The turntable of a wafer inspection stage is driven directly by a ring motor, and this part carries its three-phase winding of 0.85 mm wire and leads the magnetic flux; the motor must turn smoothly up to 120 rpm and give about 4 N m. Heights count from a shoulder in the housing, 172 mm inside, above which the seat is 180.06 mm in diameter; the rotor's 22 magnets turn inside, 130 mm across and reaching from 0 to 30 mm, while the housing floor at −10 mm and a lid at +41 mm leave room for winding ends 9 mm long. It works in clean air at 20 to 24 °C, and 150 are made a year.

At 120 rpm, eleven pole pairs reverse the flux at 2 x 11 = 22 Hz. Solid steel would drag through eddy currents, so the core is a bonded stack of 0.35 mm electrical steel. The rings are laser-cut, which needs no stamping die.

I use 24 slots against 22 poles. Their smallest common multiple is 264, so cogging comes in 264 small steps a turn. Each slot is 9 mm wide and 15 mm deep. Its 3 mm mouth passes the wire and leaves a broad tooth face towards the magnets.

The teeth are 8.8 mm wide at their narrowest. Their flux splits both ways in the ring behind, so 7 mm is enough there.

The core is 30 mm high, like the magnets. Its bore stays as cut, at 131.6 mm, which leaves a 0.8 mm air gap. The outside is ground to 180 mm, with 0.03 mm all round for the bond.

The part in build123d (millimetres):

```python
"""Stator core."""

from build123d import *

STATOR_D = 180
STATOR_H = 30
SLOTS = 24
SLOT_W = 9
SLOT_IN = 68
SLOT_OUT = 83
SLOT_MOUTH = 3
ROTOR_D = 124
ARC_T = 3
ROTOR_GAP = 0.8
stock = 0

with BuildPart() as p:
    with BuildSketch():
        Circle(STATOR_D / 2 + stock)
        Circle(ROTOR_D / 2 + ARC_T + ROTOR_GAP, mode=Mode.SUBTRACT)
        with PolarLocations((SLOT_IN + SLOT_OUT) / 2, SLOTS):
            Rectangle(SLOT_OUT - SLOT_IN, SLOT_W, mode=Mode.SUBTRACT)
        with PolarLocations(SLOT_IN, SLOTS):
            Rectangle(SLOT_W, SLOT_MOUTH, mode=Mode.SUBTRACT)
    extrude(amount=STATOR_H)

result = p.part
```
